Design the left half of the white back armour of a walking toy dinosaur, 100,000 a year. Axes are x left from the centre plane, y rearward and z up from the floor. It lies over a curved grey body, about 37 mm in half width at z 102 and 26 at z 124, and meets its right-hand partner at x 0. The body offers two 3.25 mm holes along x, at y -19, z 116 and y 24, z 113.8. At the bottom of a 9.4 mm well, the neck offers a boss for a 2.6 mm screw at x 16.5, y -54.5, z 130, driven from the left and hidden by a 6.4 mm plug. A tail root about 12 mm wide swings 10 degrees each way about y 2, and fills the centre from y -12 to 31. The thigh's inner face, at x 37.8, slides 6 mm fore and aft; the armour should seem to run into it. Children will pull at its edges.

Two pegs and one screw are enough if the thigh keeps the shell from sliding off sideways and the shell follows the body closely, so I offset it from the body's own surface: 0.4 mm of air, then a 1.8 mm wall. It is injection moulded in white ABS and drawn sideways. The 3 mm pegs lie along that draw and drop straight into the body's holes. They would slide out as easily when a child pulls the rear edge sideways, since the only screw is at the front. The thigh prevents that: it stops the flare after 0.8 mm, which is about 1 mm at the rear peg, and the pegs stand over 3 mm deep in the body.

The screw bears on a 1.8 mm floor at the bottom of a bore, with the wider 6.4 mm plug hole above it. Since the pegs sit in the body and the screw in the neck, the armour also helps to tie the head on.

Toward the thigh the shell flares out to x 37, which leaves 0.8 mm to the moving leg. The tail slot is 11 mm wide on this side as far back as y 25. There the root moves 23 × sin 10° = 4 mm sideways, and its own half width is just under 6.

The part in build123d (millimetres):

```python
"""Armour left."""

import math
from bisect import bisect
from functools import cache
from itertools import accumulate
from build123d import *

X = Vector(1, 0, 0)
Z = Vector(0, 0, 1)
WALL = 1.8
DRAFT = 0.7
CLEAR_D = 2.9
BOSS_D = 5.4
TUNNEL_BORE = 5.6
SPIGOT = 1
LEAD_IN, FINE_LEAD_IN = 0.5, 0.3  # chamfers of spigots, pegs and slots; of small bores
TRUNK = ((46.5, 1.5, -3.5, -0.5, -2, 2, 2), (46.5, 10, -20.5, 17, -3, 2, 2), (54.5, 22, -38.5, 38, -9, 2.2, 2),
         (68.5, 33, -49.5, 48, -14, 2.4, 2.2), (86, 37.5, -58.5, 54, -15, 2.5, 2.4), (102, 37, -62.5, 54, -16, 2.5, 2.4),
         (114, 33.5, -68.5, 47, -23, 2.4, 2.3), (123.5, 26, -75, 17, -41, 2.4, 1.9), (134, 22.5, -78, -20, -54, 2.4, 1.9),
         (144, 20, -74, -36, -56, 2.3, 2), (149, 11, -66, -45, -56, 2, 2), (149, 1.5, -57.5, -54.5, -56, 2, 2))
SKULL = ((-2, 38.5, -72.5, 43, -1, 2, 2.2), (3, 37.5, -70, 42.5, -1, 2, 2.1), (8.5, 37, -68, 42, -1, 2, 2),
         (11, 36.5, -57, 41.5, -3.5, 2.1, 2), (16.5, 35, -52, 40.5, -5, 2.4, 1.9), (24, 32, -43.5, 38, -7, 2.5, 1.9),
         (32.5, 24.5, -30, 30, -8, 2.4, 2), (38, 12, -18, 12, -5, 2.1, 2), (38, 1.5, -5.5, -2.5, -4, 2, 2))
CHEEKS = ((-20, 1.5, 3.5, 6.5, 5, 2, 2), (-19.5, 14, -10, 22, 5, 2, 2), (-14, 29, -24, 36, 2, 2, 2.1),
          (-7, 36.5, -32, 41, -1, 2.2, 2.2), (3, 38.5, -34, 43, -1, 2.2, 2.2))
CHIN = ((-11.5, 1.5, -3.5, -0.5, -2, 2, 2), (-11.5, 14, -22, 12, -3, 2, 2), (-8, 29, -48, 20, -4, 2.1, 2),
        (-4, 35, -62.5, 24, -4, 2.2, 2), (3, 37, -66, 25, -4, 2.2, 2))
STUD = ((0, 5, -5.8, 5.8, 0, 2, 2), (1.7, 4.5, -5.2, 5.2, 0, 2, 2), (3.2, 2.4, -2.8, 2.8, 0, 2, 2), (3.2, 0.4, -0.5, 0.5, 0, 2, 2))
NAPE_SCREW = (-29, 125)
ARMOUR_GAP, ARMOUR_OUT = 0.4, 2.2
ARMOUR_EDGE = ((-56.5, 156, 0), (-54.5, 138.5, 8), (-62, 127, 8), (-67, 121.5, 3), (-57.5, 108.8, 5), (-43.5, 122.8, 1), (-25, 114.5, 8),
               (-21, 110.5, 3), (20, 110.5, 10), (58, 112, 0), (58, 156, 0))  # (y, z, radius)
ARMOUR_SCREW, ARMOUR_JOINT_X, ARMOUR_PLUG_D = (-54.5, 130), 16.5, 6.4
ARMOUR_PEGS, PEG_D = ((-19, 116), (24, 113.8)), 3
FAIRING, FAIRING_Z = ((12, -12, 42, 22), (37, -1, 20, 15)), 104  # the armour flares out to the thigh: ellipses (x, y, half length, half height)
TAIL_SLOT = ((-11, -15, 4), (11, -15, 4), (11, 31, 6), (-11, 31, 6))
EYE = Plane((31, -10, 25.5), x_dir=(0, 1, 0), z_dir=(0.82, 0, 0.57))
EYE_HALF = (20, 16.5)


def blend(rows, u):
    """The row at u on the smooth curve (a cubic B-spline) that the rows steer."""
    ends = [[2 * a - b for a, b in zip(*pair)] for pair in (rows[:2], rows[:-3:-1])]
    rows, k = [ends[0], *rows, ends[1]], min(max(int(u), 0), len(rows) - 2)
    t = u - k
    shares = ((1 - t) ** 3, 3 * t ** 3 - 6 * t * t + 4, -3 * t ** 3 + 3 * t * t + 3 * t + 1, t ** 3)
    return [sum(s * v for s, v in zip(shares, column)) / 6 for column in zip(*rows[k:k + 4])]


def spot(row, angle):
    """The point of a row's outline at that angle."""
    z, x0, x1, xm, y0, y1, ym, before, behind = row if len(row) == 9 else (row[0], -row[1], row[1], 0, *row[2:])
    c, s = math.cos(angle), math.sin(angle)
    n = before if s < 0 else behind
    r = (abs(c) ** n + abs(s) ** n) ** (-1 / n)
    return xm + (xm - x0 if c < 0 else x1 - xm) * c * r, ym + (ym - y0 if s < 0 else y1 - ym) * s * r, z


def spread(marks, steps, count):
    """count + 1 values from the first mark to the last, at even shares of the steps between the marks."""
    run = [0, *accumulate(steps)]
    found = [(min(bisect(run, s := run[-1] * k / count), len(steps)) - 1, s) for k in range(count + 1)]
    return [marks[i] + (marks[i + 1] - marks[i]) * (s - run[i]) / steps[i] for i, s in found]


@cache
def net(rows, start):
    """Rings of (point, outward normal) over a skin, closer together where it bends."""
    marks = [k / 10 for k in range(10 * len(rows) - 9)]
    lines = [[Vector(spot(blend(rows, u), q * math.pi / 2)) for u in marks] for q in range(4)]
    moves = [[b - a for a, b in zip(line, line[1:])] for line in lines]
    steps = [sum(m[k].length + 0.15 * m[k].get_angle(m[max(k - 1, 0)]) for m in moves) for k in range(len(marks) - 1)]
    turns, rings = [math.radians(start + k) for k in range(361)], []
    for u in spread(marks, steps, 3 * len(rows)):
        row, below, above = (blend(rows, u + d) for d in (0, -0.01, 0.01))
        fine = [spot(row, a) for a in turns]
        angles = spread(turns, [math.dist(a, b) ** 0.5 for a, b in zip(fine, fine[1:])], 36)[:-1]
        along = [Vector(spot(row, a + 0.01)) - Vector(spot(row, a - 0.01)) for a in angles]
        upward = [Vector(spot(above, a)) - Vector(spot(below, a)) for a in angles]
        rings.append([(Vector(spot(row, a)), p.cross(q).normalized()) for a, p, q in zip(angles, along, upward)])
    return rings


@cache
def skin(rows, out=0.0, bulge=0.0, start=None):
    """The solid lofted through rows, or one that stands out from it (in, if negative) all round.

    bulge swells the left eye; start is the angle at which each ring closes."""
    def swell(point):
        p = EYE.to_local_coords(point)
        return bulge * max(1 - ((p.X / EYE_HALF[0]) ** 2 + (p.Y / EYE_HALF[1]) ** 2) ** 1.5, 0) * (p.Z > -15) if bulge else 0

    if start is None:
        start = 180 if rows in (TRUNK, CHEEKS) else 90 if rows in (SKULL, CHIN, STUD) else 20
    rings = [[p + n * (out + swell(p)) for p, n in ring] for ring in net(rows, start)]
    for k in (0, -1):
        level = sum(p.Z for p in rings[k]) / len(rings[k])
        rings[k] = [Vector(p.X, p.Y, level) for p in rings[k]]
    return Solid.make_loft([Wire([Edge.make_spline(ring, periodic=True, parameters=list(range(len(ring) + 1)))]) for ring in rings])


def reach(solid, start, way):
    """How far it is from start, along way, to the solid's farthest face."""
    return max((p - Vector(start)).dot(way) for p, _ in solid.find_intersection_points(Axis(start, way)))


def peg(start, way, d, length, draft=DRAFT):
    """A round post or hole, d across at its start, that widens along way by the draft."""
    plane = Plane(start, z_dir=way)
    if not draft:
        return Solid.make_cylinder(d / 2, length, plane)
    return Solid.make_cone(d / 2, d / 2 + length * math.tan(math.radians(draft)), length, plane)


def lead_in(mouth, way, d, size=FINE_LEAD_IN):
    """The chamfer at the mouth of a bore that runs along way."""
    return peg(Vector(mouth) + way * (size + 0.2), -way, d - 0.4, size + 0.2, 45)


def grown(corners, by):
    """A polygon's corners with each side moved outward. A third number is the corner's radius."""
    points = [Vector(*c[:2]) for c in corners]
    turn = math.copysign(1, sum(a.cross(b).Z for a, b in zip(points, points[1:] + points[:1])))
    normals = [(b - a).normalized().cross(Z) * turn for a, b in zip(points, points[1:] + points[:1])]
    moved = [p + (m + n) * (by / (1 + m.dot(n))) for p, m, n in zip(points, normals[-1:] + normals, normals)]
    return [(p.X, p.Y, *(r and r + by for r in c[2:])) for p, c in zip(moved, corners)]


def outline(corners):
    """The face inside corners (u, v) or (u, v, radius)."""
    points, stops = [Vector(*c[:2]) for c in corners], []
    for before, p, after, c in zip(points[-1:] + points, points, points[1:] + points[:1], corners):
        a, b, r = (before - p).normalized(), (after - p).normalized(), c[2] if len(c) > 2 else 0
        half = math.radians(a.get_angle(b)) / 2
        stops.append([p + a * (r / math.tan(half)), p + (a + b).normalized() * (r / math.sin(half) - r), p + b * (r / math.tan(half))] if r else [p])
    edges = [Edge.make_three_point_arc(*s) for s in stops if len(s) > 1]
    face = Face(Wire(edges + [Edge.make_line(s[-1], t[0]) for s, t in zip(stops, stops[1:] + stops[:1])]))
    return face if face.normal_at().Z > 0 else -face


def block(plane, corners, length, draft=DRAFT):
    """A prism on plane, along its normal (against it, if length is negative), that widens on its way by the draft."""
    if not draft:
        return Solid.extrude(plane * outline(corners), plane.z_dir * length)
    wide = plane.offset(length) * outline(grown(corners, abs(length) * math.tan(math.radians(draft))))
    return Solid.extrude_taper(wide if length < 0 else -wide, plane.z_dir * -length, draft)


def across(x0, x1, corners, draft=DRAFT):
    """A prism from x0 to x1 with corners (y, z)."""
    return block(Plane.YZ.offset(x0), corners, x1 - x0, draft)


def upright(z0, z1, corners, draft=DRAFT):
    """A prism from z0 to z1 with corners (x, y)."""
    return block(Plane.XY.offset(z0), corners, z1 - z0, draft)


def cut(*shapes):
    add(list(shapes), mode=Mode.SUBTRACT)


def keep(shape):
    add(shape, mode=Mode.INTERSECT)


def tunnel_holes(joint, way, length=55):
    joint = Vector(joint)
    seat = peg(joint, -way, BOSS_D + 0.2, SPIGOT, 3) + lead_in(joint - way * SPIGOT, way, BOSS_D + 0.2, LEAD_IN)
    return [seat, peg(joint, way, CLEAR_D, WALL, 0), peg(joint + way * WALL, way, TUNNEL_BORE, length)]


ARMOUR_JOINT = Vector(ARMOUR_JOINT_X, *ARMOUR_SCREW)
ARMOUR_PLUG_X = ARMOUR_JOINT_X + WALL + 2.4


def fairing(inset=0.0):
    with BuildPart() as flare:
        for x, y, long, high in FAIRING:
            with BuildSketch(Plane.YZ.offset(x - inset)), Locations((y, FAIRING_Z)):
                Ellipse(long - inset * 0.6, high - inset * 0.8, rotation=180)
        loft(ruled=True)
        if not inset:
            fillet(flare.edges().sort_by(Axis.X)[-1], 1.5)
    return flare.part


side = 1

with BuildPart() as half:
    add(skin(TRUNK, ARMOUR_OUT))
    add(fairing())
    keep(across(45, 0, grown(ARMOUR_EDGE, -0.25), 0.6))
    with BuildPart(mode=Mode.SUBTRACT):
        add(skin(TRUNK, ARMOUR_GAP))
        add(fairing(WALL))
        cut(peg(ARMOUR_JOINT, X, ARMOUR_PLUG_D + 2.6, 20))
        cut(*(peg((reach(skin(TRUNK, -WALL), (0, *at), X) - 1.5, *at), X, PEG_D, 20, 0.6) for at in ARMOUR_PEGS))
    cut(upright(110, 150, TAIL_SLOT, 0))
    cut(*tunnel_holes(ARMOUR_JOINT, X)[1:], peg((ARMOUR_PLUG_X, *ARMOUR_SCREW), X, ARMOUR_PLUG_D, 20))
    if side < 0:
        cut(peg((0, *NAPE_SCREW), X, 6.2, 40, 0))  # reaches the torso's top screw
        mirror(about=Plane.YZ, mode=Mode.REPLACE)

result = half.part
```
